At each end of a dispenser's frame, a bearing block for a toothed belt must be held beside the frame, not in line with it. Take the belt's middle plane and the frame's top as datum. The frame's end offers three M8 fixing points: 56.5 mm inboard at 22.5 and 67.5 mm down, and 101.5 mm inboard at 22.5 mm down; its outermost member begins 34 mm inboard. The block sits on the outer side and is held by two M8 bolts, 22.5 mm to either side of the belt and 75 mm down. Both runs of the 16 mm wide belt pass through, about 38 mm apart and centred 54.5 mm down, and no finger may follow them. The belt pulls the block toward the frame with up to 1 kN. Thirty a year.

The pull acts 34 mm outside the member that backs the part, so it is a short cantilever. A 10 mm aluminium plate, 90 mm high, sees 1,000 x 34 = 34 N m there, or 34,000/1,500 = 23 MPa, and gives a few hundredths of a millimetre.

That moment also tries to swing the inboard side off the frame. The plate reaches on to the third fixing point, 67.5 mm from the member's edge, where 500 N holds it. Below that arm the corner is cut away at a slant, since nothing is fixed there.

The block's bolts get M8 threads in the plate itself, because a nut behind the inboard one would have only 5 mm to the frame, too little for a spanner. The belt passes through two slots of 25 x 7 mm, too low for a finger.

Milling from plate in two set-ups suits thirty a year, and one shape serves both ends.

The model, in build123d:

```python
"""Corner plate. Carries the far belt's blocks beside the frame; its origin lies on the belt's plane, level with the frame's top."""

from build123d import *

P = 45
HALF = P / 2
FAR_X = -533.5
PULLEY_W = -2
CORNER_T = 10
FAR_BELT_X, DROP = -590, 52.5  # the belt's middle plane, and how far its block is set down from the frame's top
CORNER_TIE_X = FAR_X + P  # each corner plate is bolted to its cross member too
THREAD = {3: (0.5, 3.4, 5.5, 2.5), 4: (0.7, 4.5, 7, 3), 5: (0.8, 5.5, 8.5, 4), 6: (1, 6.6, 10, 5), 8: (1.25, 9, 13, 6)}
WAYS = {"+X": (1, 0, 0), "-X": (-1, 0, 0), "+Y": (0, 1, 0), "-Y": (0, -1, 0), "+Z": (0, 0, 1), "-Z": (0, 0, -1)}
DOWN = (Align.CENTER, Align.CENTER, Align.MAX)
CUT = Mode.SUBTRACT


def at(x=0, y=0, z=0, up="+Z", along=None):
    """A place whose z axis points the way up, and whose x axis the way along."""
    return Plane((x, y, z), WAYS[along or ("+Y" if up[1] == "X" else "+X")], WAYS[up]).location


def drill(places, d, depth):
    with Locations(*places):
        Cylinder(d / 2, depth, align=DOWN, mode=CUT)


def clear(places, m, depth):
    drill(places, THREAD[m][1], depth)


def pocket(places, length, width, depth, r):
    for place in places:
        with BuildSketch(Plane(place)) as outline:
            SlotOverall(length, width) if r == width / 2 else RectangleRounded(length, width, r)
        extrude(outline.sketch, amount=-depth, mode=CUT)


def prism(plane, points, amount, mode=Mode.ADD):
    with BuildSketch(plane) as outline:
        Polygon(*points, align=None)
    extrude(outline.sketch, amount=amount, dir=plane.z_dir, mode=mode)


with BuildPart() as plate:
    inner, tie = FAR_X - FAR_BELT_X, CORNER_TIE_X - FAR_BELT_X
    prism(Plane.XY, [(-P, -2 * P), (inner + HALF, -2 * P), (tie + 15, -P), (tie + 15, 0), (-P, 0)], CORNER_T)
    pocket([at(0, PULLEY_W - DROP + side * 18.6, CORNER_T) for side in (-1, 1)], 25, 7, CORNER_T, 3.5)  # too narrow for a finger to follow the belt
    drill([at(v, -HALF - DROP, CORNER_T) for v in (-HALF, HALF)], 8, CORNER_T)
    clear([at(inner, -HALF - w, CORNER_T) for w in (0, P)] + [at(tie, -HALF, CORNER_T)], 8, CORNER_T)

result = plate.part
```
